- Carries the left end of a paper cutter's moving blade along a 12 mm guide rod.
- Datum: rod axis and the slider's front face; inboard means toward the paper.
- Two bronze bushes on the rod, 14 mm outside, 20 mm long.
- Blade: underside 15 mm above the axis, two M6 screws 13 and 26 mm inboard, 8 mm back.
- Link pin: M6 thread in the outer side face, 31 mm outboard, 3 mm below the axis, 36.8 mm back.
- Front buffer and rear 20 mm rubber stop both meet the slider around 24 mm inboard.
- A fixed blade ends 35 mm inboard. Frame and crank reach up to 13 mm below the axis.
- Load: 600 N through the pin against the stop.
- 400 a year.

The slider joins rod, blade, link and stops, and it moves with every cut, so I make it as one block of 6061 aluminium: sawn flat bar with the blade's seat milled. The bushes' bore is reamed from that seat, because the blade must run parallel to the rod.

The block is 65 mm wide, from 31 mm outboard at the link to 34 mm inboard, which passes the fixed blade by 1 mm and gives the buffer and the stop a face to meet. It is 24.5 mm high, leaving 3.5 mm above the frame and 2.5 mm of metal under the 14 mm bore.

A length of 55 mm puts the bushes' centres 35 mm apart. The link pushes about 34 mm outboard of the rod and the stop answers 24 mm inboard, so 600 N asks up to 600 x 58 / 35 = 990 N of each bush, or 4.1 MPa. The threads are 14 mm deep, and the pin's hole ends short of the bore.

CAD program (CadQuery, mm):

```python
"""Left slider."""

from math import cos, radians, sin, sqrt
import cadquery as cq

PITCH = {4: 0.7, 5: 0.8, 6: 1, 8: 1.25}


def polar(radius, angle):
    return radius * cos(radians(angle)), radius * sin(radians(angle))


GUIDE_BUSH = 14
GUIDE_X = 130
GUIDE_Z = 132
CRANK_R = 108
CRANK_REST = -27
CRANK_X = 149
CRANK_T = 12
LINK_L = 58
LINK_Z = 129
CRANK_OUT = CRANK_X + CRANK_T


def carriage_y(angle):
    """The link pin's y, from the crank's axis, when the crank has turned to the rear by this angle from rest."""
    z, y = polar(CRANK_R, CRANK_REST + angle)
    return y + sqrt(LINK_L**2 - (z - LINK_Z) ** 2)


SHEAR_Z, SLIDER, SLIDER_YS, CARRIAGE_Y = 147, (65, 24.5), (-38, 17), carriage_y(0)
MOVING_SCREWS = ((104, -30), (117, -30))


def tapped(d, depth):
    """A blind thread below z = 0, drilled three pitches deeper."""
    core, floor = round(d - PITCH[d], 1) / 2, -depth - 3 * PITCH[d]
    return (
        cq.Workplane("XZ")
        .polyline([(0, 0), (0, floor - 0.6 * core), (core, floor), (core, -depth), (d / 2, -depth), (d / 2, 0)])
        .close()
        .revolve(360, (0, 0), (0, 1))
    )


def make_right_slider():
    """The left slider's mirror image. x = 0 is the cutter's middle, y = 0 the crank's axis, with +y to the rear, and z = 0 the blade's underside.
    The brief's datum lies at x = 130, z = -15 (rod axis) and y = -38 (front face); mirroring turns x = 130 into -130."""
    slider = (
        cq.Workplane("XY", origin=(CRANK_OUT - SLIDER[0], SLIDER_YS[0], -SLIDER[1]))
        .box(SLIDER[0], SLIDER_YS[1] - SLIDER_YS[0], SLIDER[1], centered=False)
        .faces("<Y")
        .workplane(origin=(GUIDE_X, 0, GUIDE_Z - SHEAR_Z))
        .hole(GUIDE_BUSH)
    )
    thread = tapped(6, 14)
    for x, y in MOVING_SCREWS:
        slider = slider.cut(thread.translate((x, y, 0)))
    link_thread = thread.rotate((0, 0, 0), (0, 1, 0), 90)
    return slider.cut(link_thread.translate((CRANK_OUT, CARRIAGE_Y, LINK_Z - SHEAR_Z)))


result = make_right_slider().mirror("YZ")
```
